Each wheel of a desk-size shopping cart needs a bracket, four to a cart and 800,000 a year.

Work from the axle. The wheel is 13 mm in diameter with a hub 5.2 mm wide, and turns on a 2.5 mm pin that your bracket holds at both ends. A 2.5 mm steel rail wire passes overhead in line with the wheel, its underside 11.2 mm above the axle. The bracket must be fixed to it for good, and must not rust in a bathroom.

The wheel carries up to 5 N, and scrubs sideways with 1.5 N at the desk because it does not steer. It must spin freely without visible wobble. Other carts pass close by, so stay within 8 mm of width.

A U of 0.8 mm DC01 sheet holds the pin on both sides of the wheel and offers a flat crown to the rail. It is welded on there, and both are then chromed against rust. At 800,000 a year a progressive die pays. It pierces, trims, folds and parts the piece, and wants one thickness and easy bends, here 0.6 mm inside.

The cheeks stand 5.7 mm apart, which leaves the hub 0.25 mm on each side, and the whole is 7.3 mm wide. Holes of 2.75 mm let the plated pin pass. The crown is 10.5 mm long to give a weld line along the rail, and clears the tread by 3.9 mm.

From there the cheeks taper to a round end of 3.8 mm radius about the axle. That leaves 2.4 mm of metal round the hole and 2.7 mm above the desk. The sideways 1.5 N gives about 20 MPa even if one cheek takes it all.

CAD program (OpenSCAD, mm):

```openscad
// Fork. A U of sheet about its axle, the x axis.

$fn = 96;

FORK_T = 0.8;
FORK_W = 7.3;
FORK_L = 10.5;
FORK_H = 11.2;
FORK_BEND_R = 0.6;
CHEEK_R = 3.8;
FORK_HOLE = 2.75;
CHEEK_H = FORK_H - FORK_T - FORK_BEND_R;  // from the axle up to the bend
eps = 0.01;

module rounded_rect(size, r) {
    offset(r) offset(delta = -r) square(size, center = true);
}

module section() {
    rotate([90, 0, 0])
        linear_extrude(FORK_L + 2 * eps, center = true)
            difference() {
                rounded_rect([FORK_W, 2 * FORK_H], FORK_BEND_R + FORK_T);
                rounded_rect([FORK_W - 2 * FORK_T, 2 * (FORK_H - FORK_T)], FORK_BEND_R);
            }
}

module cheek() {
    rotate([90, 0, 90])
        linear_extrude(2 * FORK_W, center = true)
            difference() {
                hull() {
                    circle(CHEEK_R);
                    translate([-FORK_L / 2, CHEEK_H])
                        square([FORK_L, FORK_H - CHEEK_H + eps]);
                }
                circle(d = FORK_HOLE);
            }
}

intersection() {
    section();
    cheek();
}
```
